This part joins a drone's motor to its 35 mm arm tube and houses the motor's speed controller, which must shed its heat; lift is up to 150 N and torque 6 N m. With x outward from the motor's axis and z up from the tube's, the tube ends at x = 26 and is located by a 4 mm dowel at x = -5; a lower clamp half is held by M3 screws at x = -39 and 22, y = ±20.5, a 2 mm lid on top by M3 at (-62, ±21.5), and the motor on that lid by M3 screws from below at x = -23 and 15, y = ±21.5, reachable with the clamp shut. The controller is 107 x 34 x 10.5 mm, from x = -72 to 35, with its supply wires entering from below at x = 31; a lamp on the outer end takes M3 screws at y = ±19.5, z = 10 (2,000 a year).

Heat and stiffness both ask for metal, and the shape is nearly constant along the tube: a saddle with a half-round bore under a flat box. So I saw it from aluminium 6061-T6 profile, 117 mm long, and mill only what differs. At 2,000 a year that avoids a casting tool.

The box is 50 mm wide. A milled pocket of 109 x 36 x 11 mm takes the controller flat on its floor, which passes heat into the saddle. Over the tube the floor is 3.5 mm thick. A well at x = 31, just past the tube's end, lets the wires turn up into the pocket.

Behind x = -44 the saddle is cut away and only the box runs on. The saddle stops 0.5 mm above the split, so the clamp screws really grip the tube.

The motor's screws sit in 6.2 mm bores that break out through the saddle's sides. A ball-ended key gets in there at a slant, so the motor comes off without loosening the arm. The whole is anodised.

CAD program (CadQuery, mm):

```python
"""Pod housing."""

import cadquery as cq

SIDES = (1, -1)
CLEAR = {3: 3.4, 4: 4.5, 5: 5.5}  # clearance holes
SLIT = 0.5  # each half of a clamp ends this far from the split
DOWEL_D = 4
DOWEL_SEAT = DOWEL_D - 0.02
TUBE_D = 35
TUBE_R = TUBE_D / 2
POD_FROM, POD_TO, SADDLE_FROM = -77, 40, -44
BOX_W, BOX_Z, SADDLE_R = 50, (18, 32), 23.5
POCKET_X, POCKET_W, POCKET_Z = (-73, 36), 36, 21
WIRE_WELL_X, WIRE_WELL_SIZE = 31, (10, 22)
POD_DOWEL_X = -5
POD_SCREWS = [(x, sy * 20.5) for x in (-39, 22) for sy in SIDES]
POD_SCREW_BORE = 6.2
POD_TAP = 8
SADDLE_HOLES, SADDLE_HOLE_Z, SADDLE_HOLE_L = (-12, 3, 28), 5, 3
LID_SCREWS = [(-62, sy * 21.5) for sy in SIDES]
BASE_SCREWS = [(x, sy * 21.5) for x in (-23, 15) for sy in SIDES]  # they go up their bores before the lower clamp half is on; after that only the key reaches them, by the slots in the saddle's sides
LENS_SCREWS = [(sy * 19.5, 10) for sy in SIDES]


def level(z):
    return cq.Workplane("XY", origin=(0, 0, z))


def housing_blank():
    section = [(s * y, z) for s in SIDES for y, z in [(SADDLE_R, SLIT), (SADDLE_R, BOX_Z[0]), (BOX_W / 2, BOX_Z[0]), (BOX_W / 2, BOX_Z[1])][::s]]
    plane = cq.Workplane("YZ", origin=(POD_FROM, 0, 0))
    tube = plane.circle(TUBE_R).extrude(POD_TO - POD_FROM)
    return plane.polyline(section).close().extrude(POD_TO - POD_FROM).cut(tube)


def controller_pocket():
    return (
        level(POCKET_Z)
        .center(sum(POCKET_X) / 2, 0)
        .rect(POCKET_X[1] - POCKET_X[0], POCKET_W)
        .extrude(BOX_Z[1])
        .edges("|Z")
        .fillet(4.5)
    )


def wire_well():
    return level(0).center(WIRE_WELL_X, 0).rect(*WIRE_WELL_SIZE).extrude(POCKET_Z).edges("|Z").fillet(4.5)


result = (
    housing_blank()
    .cut(level(0).center((SADDLE_FROM + POD_FROM) / 2, 0).rect(SADDLE_FROM - POD_FROM, BOX_W).extrude(BOX_Z[0]))
    .cut(controller_pocket())
    .cut(wire_well())
    .cut(level(0).center(POD_DOWEL_X, 0).circle(DOWEL_SEAT / 2).extrude(POCKET_Z))
    .cut(level(BOX_Z[1]).pushPoints(LID_SCREWS).circle(3 / 2).extrude(-POD_TAP))
    .cut(level(0).pushPoints(BASE_SCREWS).circle(POD_SCREW_BORE / 2).extrude(BOX_Z[0]))
    .cut(level(0).pushPoints(BASE_SCREWS).circle(CLEAR[3] / 2).extrude(BOX_Z[1]))
    .cut(level(SLIT).pushPoints(POD_SCREWS).circle(3 / 2).extrude(POD_TAP))
    .cut(cq.Workplane("YZ", origin=(POD_TO, 0, 0)).pushPoints(LENS_SCREWS).circle(3 / 2).extrude(-POD_TAP))
)
for s in SIDES:
    result = result.cut(
        cq.Workplane("XZ")
        .workplane(offset=s * SADDLE_R)
        .pushPoints([(x, SADDLE_HOLE_Z) for x in SADDLE_HOLES])
        .circle(3 / 2)
        .extrude(-s * SADDLE_HOLE_L)
    )
```
